- Passes a small gear motor's torque to a printed wheel hub. A bearing elsewhere carries the wheel's weight.
- Datum: motor face; distances along the shaft.
- Shaft: 4 mm across, ends at 9.5 mm. A flat, 0.5 mm deep, runs from 3 mm to the end.
- The motor's mount takes up the first 2.5 mm and doesn't turn.
- Hub: a standard hexagonal socket for 12 mm across flats, with walls from 9 mm to its floor at 16 mm. The floor is 2 mm thick with a 3.4 mm hole in the middle, through which the wheel is held on.
- Torque: 0.25 N m steady, 0.6 N m peak, both ways. A side push can pull the wheel outward along the shaft with 19 N.
- The wheel must come off without disturbing the grip on the shaft.
- Six a year, for use in sand.

Hexagon bar 12 mm across flats is sold ready to size, so the outside needs no work. A piece is sawn off 13 mm long, which runs from 3 mm in front of the motor to the socket's floor and misses the mount by 0.5 mm. I choose brass C360 because small holes and M3 threads cut cleanly in it.

A 4 mm reamed bore, 7 mm deep, takes the 6.5 mm of shaft that reaches in. An M3 set screw presses on the shaft's flat from one face, 3.5 mm from the end. There it is near the middle of the flat and outside the hub's walls. It carries the 0.6 N m peak both ways, and its grip alone holds adapter and wheel on the shaft, so it is set with thread lock.

The rest of the centre hole is threaded M3 for the wheel's screw. That screw comes out from the far end, and the set screw stays as it is.

The part in build123d (millimetres):

```python
"""Wheel adapter. Its end toward the motor lies on z = 0, 3 mm in front of the motor's face; z runs outward along the shaft."""

from build123d import *

LEAD_IN, FINE_LEAD_IN = 0.5, 0.3
AXLE_D = 4
ADAPTER_FLATS = 12
ADAPTER_L = 13
ADAPTER_BORE_L = 7
SET_SCREW_AT = 3.5
UP = (Align.CENTER, Align.CENTER, Align.MIN)


def bore(at, along, d, depth):
    with Locations(Plane(at, z_dir=along)):
        Cylinder(d / 2, depth, align=UP, mode=Mode.SUBTRACT)


def countersink(at, along, d, head):
    with Locations(Plane(at, z_dir=along)):
        Cone(head / 2, d / 2, (head - d) / 2, align=UP, mode=Mode.SUBTRACT)


def seat(at, along, d, depth, lead_in=LEAD_IN):
    """A bore with a lead-in."""
    bore(at, along, d, depth)
    countersink(at, along, d, d + 2 * lead_in)


with BuildPart() as adapter:
    with BuildSketch():
        RegularPolygon(ADAPTER_FLATS / 2, 6, major_radius=False, rotation=30)
    extrude(amount=ADAPTER_L)
    seat((0, 0, 0), (0, 0, 1), AXLE_D, ADAPTER_BORE_L, FINE_LEAD_IN)
    bore((0, 0, 0), (0, 0, 1), 3, ADAPTER_L)
    bore((0, 0, SET_SCREW_AT), (1, 0, 0), 3, ADAPTER_FLATS)

result = adapter.part
```
